- This plate closes the back of a small router's base and carries the Y motor. Sizes in mm; x from the middle, heights from the lower edge.
- Inner face: two 20 h6 guide shafts at x ±170, height 26.5, with M6 threads in their ends.
- Ball screw at x 0, height 35. A bridge, 34 long, holds its floating bearing; it has M4 screws at x ±20 and two 4 mm dowels, at x 20, height 23 and x -20, height 47.
- Outer face: NEMA 23 motor, 0.7 kg, pilot 38.1, M5 on a 47.14 square. Its flexible coupling, 25 across, reaches into the plate.
- The bed lies at height 80, on a ledger with M5 threads at x ±60 and ±180, height 72.
- Side angles and feet fasten below (M4 at ±195, M6 at ±175), lips above (M4 at ±191).
- A 4.7 mm switch cable leaves at the left. Two earth lugs need bare metal. A cable-tie mount is held on the outer face by an M4 screw at x -120, height 44.
- The gantry can hit the end buffers with 680 N.
- 800 a year, fitted without shims.

The screw's far bearing sits in a separate bridge, so this plate has to place that bridge exactly against the guide shafts. The two dowel holes are therefore machined in the same set-up as the 20 mm shaft sockets, from the inner face of a milled 6061-T6 plate, 400 x 80 x 15 mm.

The motor's pilot, 38.2 mm across and 3 mm deep, is cut from the other side. It can be less exact, because the flexible coupling takes up a small offset. Inside it a 28 mm hole goes right through and leaves the coupling 1.5 mm all round.

The dowel holes are 4.05 mm, so the bridge slips on by hand with its pins already pressed in.

The sockets are 5 mm deep, with 3.5 mm left under each sunk M6 head. An M12 x 1.5 thread at the left takes a cable gland. Two M4 threads on the outer face take the earth lugs, on seats masked from the anodising. A third holds the cable-tie mount.

The model, in CadQuery:

```python
"""Rear plate.

The constants give places in the machine: x as in the brief, heights from the bench,
which lies END_Z below the plate's lower edge. The model stands on that edge, and its x runs the other way.
"""

import cadquery as cq

BASE_W = 400
PLATE_T, END_H = 15, 80  # the plate's thickness and height
FOOT_H = 18
FOOT_X = 175
ANGLE_T = 2
SIDE_SCREW_X = 195
LIP_SCREW_X = 191
LEDGER_H = 16
LEDGER_SCREW_XS = (-180, -60, 60, 180)
END_Z = FOOT_H + ANGLE_T
Y_SHAFT_D, Y_SHAFT_X, Y_SHAFT_Z, Y_SCREW_Z = 20, 170, 46.5, 55
SOCKET = 5  # depth of the shafts' seats
MOTOR_PITCH = 47.14
PILOT_BORE, PILOT_DEPTH = 38.2, 3  # NEMA 23 mount
BRIDGE_SCREW_PITCH = 40
BRIDGE_DOWEL = (20, 12)
COUPLING_ROOM = 28
BASE_EARTHS = [(-65, 50), (-186, 33)]
BASE_MOUNT = (-120, 64)  # the cable-tie mount on the outer face
GLAND_X = -189
GLAND_Z = 60
GLAND_THREAD = 12
PITCH = {4: 0.7, 6: 1}
CORE = {4: 3.3, 6: 5}
CLEAR = {5: 5.5, 6: 6.6}
COUNTERBORE = {5: 10, 6: 11}
SINK = {5: 6, 6: 6.5}
DOWEL_L, DOWEL_DRILL, DOWEL_SLIP = 12, 3.8, 4.05  # ISO 2338 m6: half is pressed into one piece, half slips into the other
SIDES = (-1, 1)

# The plate's faces, each looking outwards
SCREW_Z = Y_SCREW_Z - END_Z
OUTER = cq.Workplane("XZ")
MOTOR_FACE = cq.Workplane("XZ", origin=(0, 0, SCREW_Z))
INNER = cq.Workplane(cq.Plane(origin=(0, PLATE_T, 0), xDir=(-1, 0, 0), normal=(0, 1, 0)))
TOP = cq.Workplane("XY", origin=(0, PLATE_T / 2, END_H))
BOTTOM = cq.Workplane(cq.Plane(origin=(0, PLATE_T / 2, 0), xDir=(1, 0, 0), normal=(0, 0, -1)))


def turned(profile):
    """A cutter from (radius, height) points, with its mouth at the origin."""
    return cq.Workplane("XZ").polyline(profile).close().revolve(360, (0, 0, 0), (0, 1, 0)).val()


def seat(d, depth, lead=0.5):
    """A bore with a lead-in."""
    return turned([(0, 0), (d / 2 + lead, 0), (d / 2, -lead), (d / 2, -depth), (0, -depth)])


def tapped(m, depth):
    """A blind hole that ends in the drill's point."""
    core, deep = CORE[m], depth + 2 * PITCH[m]
    return turned([
        (0, 0), (m / 2, 0), (m / 2, -depth), (core / 2, -depth),
        (core / 2, -deep), (0, -deep - 0.3 * core),
    ])


def dowelled(d, lead=0.3):
    """A blind hole, reamed H7."""
    reamed, deep = DOWEL_L / 2 + 1, DOWEL_L / 2 + 2
    return turned([
        (0, 0), (d / 2 + lead, 0), (d / 2, -lead), (d / 2, -reamed), (DOWEL_DRILL / 2, -reamed),
        (DOWEL_DRILL / 2, -deep), (0, -deep - 0.3 * DOWEL_DRILL),
    ])


def sink(plate, face, points, cutter):
    return plate.copyWorkplane(face).pushPoints(points).cutEach(lambda loc: cutter.moved(loc), True)


def end_plate():
    shafts = [(s * Y_SHAFT_X, Y_SHAFT_Z - END_Z) for s in SIDES]
    ledger_screws = [(x, END_H - LEDGER_H / 2) for x in LEDGER_SCREW_XS]
    plate = cq.Workplane("XY").box(BASE_W, PLATE_T, END_H, centered=(True, False, False))
    plate = sink(plate, INNER, shafts, seat(Y_SHAFT_D, SOCKET))
    plate = (
        plate.copyWorkplane(OUTER)
        .pushPoints(shafts).cboreHole(CLEAR[6], COUNTERBORE[6], SINK[6])
        .pushPoints(ledger_screws).cboreHole(CLEAR[5], COUNTERBORE[5], SINK[5])
    )
    plate = sink(plate, BOTTOM, [(s * FOOT_X, 0) for s in SIDES], tapped(6, 12))
    plate = sink(plate, BOTTOM, [(s * SIDE_SCREW_X, 0) for s in SIDES], tapped(4, 8))
    return sink(plate, TOP, [(s * LIP_SCREW_X, 0) for s in SIDES], tapped(4, 8))


plate = end_plate()

# Motor seat
plate = sink(plate, MOTOR_FACE, [(0, 0)], seat(PILOT_BORE, PILOT_DEPTH))  # NEMA 23
plate = (
    plate.copyWorkplane(MOTOR_FACE)
    .pushPoints([(0, 0)]).hole(COUPLING_ROOM)
    .rarray(MOTOR_PITCH, MOTOR_PITCH, 2, 2).hole(5)
)
plate = sink(plate, INNER, [(s * BRIDGE_SCREW_PITCH / 2, SCREW_Z) for s in SIDES], tapped(4, 8.5))
plate = sink(
    plate, INNER,
    [(s * BRIDGE_DOWEL[0], SCREW_Z - s * BRIDGE_DOWEL[1]) for s in SIDES],
    dowelled(DOWEL_SLIP),
)

# The rear plate is turned round in the machine, so x changes sign
plate = sink(plate, OUTER, [(-x, z - END_Z) for x, z in [*BASE_EARTHS, BASE_MOUNT]], tapped(4, 9))
plate = plate.copyWorkplane(OUTER).pushPoints([(-GLAND_X, GLAND_Z - END_Z)]).hole(GLAND_THREAD)  # M12 x 1.5

result = plate
```
